The pin carries a roller that runs in a helical groove and so turns the shaft of a pneumatic swivel drive. It is held in a sliding sleeve round that shaft, one pin on each side, which makes 1,600 a year for 800 drives. All distances are from the shaft's axis. The groove's floor is at 5.0 mm. The roller's plain bush, 3 mm bore and 3 mm long, lies at 5.15 to 8.15 mm. The sleeve's wall runs from 8.2 to 12.0 mm and has a reamed 7 mm hole, which widens to 8.5 mm from 11.0 mm outwards. The cylinder wall passes by at 12.5 mm. At 8 bar the roller loads the pin sideways with 196 N at its middle, and the load reverses with every stroke.

The load reverses, so the pin must not work loose in a wall that offers only 2.8 mm of straight hole. I make the shank 7.03 mm across and press it in from outside, until a 7.8 mm head meets the step at 11.0 mm. The head is 0.6 mm thick and ends at 11.6 mm; its rim reaches 12.2 mm from the axis, clear of the cylinder.

The journal is 2.99 mm across for the bush and 3.1 mm long, so the roller keeps 0.2 mm of end play between the shank and the groove's floor. At its root it bends with 196 N × 1.55 mm / 2.6 mm³ = 116 MPa.

It is turned from 16MnCr5 with stock on journal and shank, case-hardened, and ground on both. The tough core suits the reversing load, and the hard skin suits the bush.

The part in FreeCAD (millimetres):

```python
"""Follower pin. Pressed into the sleeve from outside, up to its head, with its roller on.

Z runs outwards along the pin, from its inner end, which is 5.1 mm from the shaft's axis."""

import math
import FreeCAD as App
import Part
from FreeCAD import Vector

CAM_ROOT = 10
FOLLOWER_X = CAM_ROOT / 2 + 0.1
FOLLOWER_BUSH = (4.5, 3, 3)  # wrapped bush, lined with PTFE
FOLLOWER_SEAT = 7
FOLLOWER_HEAD = 7.8
FOLLOWER_HEAD_X = 11
FOLLOWER_HEAD_H = 0.6


def chamfered(profile):
    """The corners (diameter, z) of a turned profile; a third number chamfers that corner."""
    corners = []
    for k, (d, z, *edge) in enumerate(profile):
        if not edge:
            corners.append((d, z))
            continue
        for other in (profile[k - 1], profile[(k + 1) % len(profile)]):
            part = edge[0] / math.hypot((other[0] - d) / 2, other[1] - z)
            corners.append((d + (other[0] - d) * part, z + (other[1] - z) * part))
    return corners


def section(profile):
    """The half section of a turned profile."""
    points = [Vector(d / 2, 0, z) for d, z in chamfered(profile)]
    return Part.Face(Part.makePolygon(points + points[:1]))


FOLLOWER_W = FOLLOWER_BUSH[2]
FOLLOWER_JOURNAL_L, FOLLOWER_HEAD_Z = FOLLOWER_W + 0.1, FOLLOWER_HEAD_X - FOLLOWER_X
FOLLOWER_JOURNAL_D, FOLLOWER_SHANK_D = FOLLOWER_BUSH[1] - 0.01, FOLLOWER_SEAT + 0.03  # f7 in the bush; pressed into the sleeve
FOLLOWER_OUTSIDE = [(FOLLOWER_JOURNAL_D, 0, 0.2), (FOLLOWER_JOURNAL_D, FOLLOWER_JOURNAL_L), (FOLLOWER_SHANK_D, FOLLOWER_JOURNAL_L, 0.2), (FOLLOWER_SHANK_D, FOLLOWER_HEAD_Z),
                    (FOLLOWER_HEAD, FOLLOWER_HEAD_Z), (FOLLOWER_HEAD, FOLLOWER_HEAD_Z + FOLLOWER_HEAD_H)]

pin = section([(0, 0)] + FOLLOWER_OUTSIDE + [(0, FOLLOWER_HEAD_Z + FOLLOWER_HEAD_H)]).revolve(Vector(0, 0, 0), Vector(0, 0, 1), 360)

result = pin
Part.show(result)
```
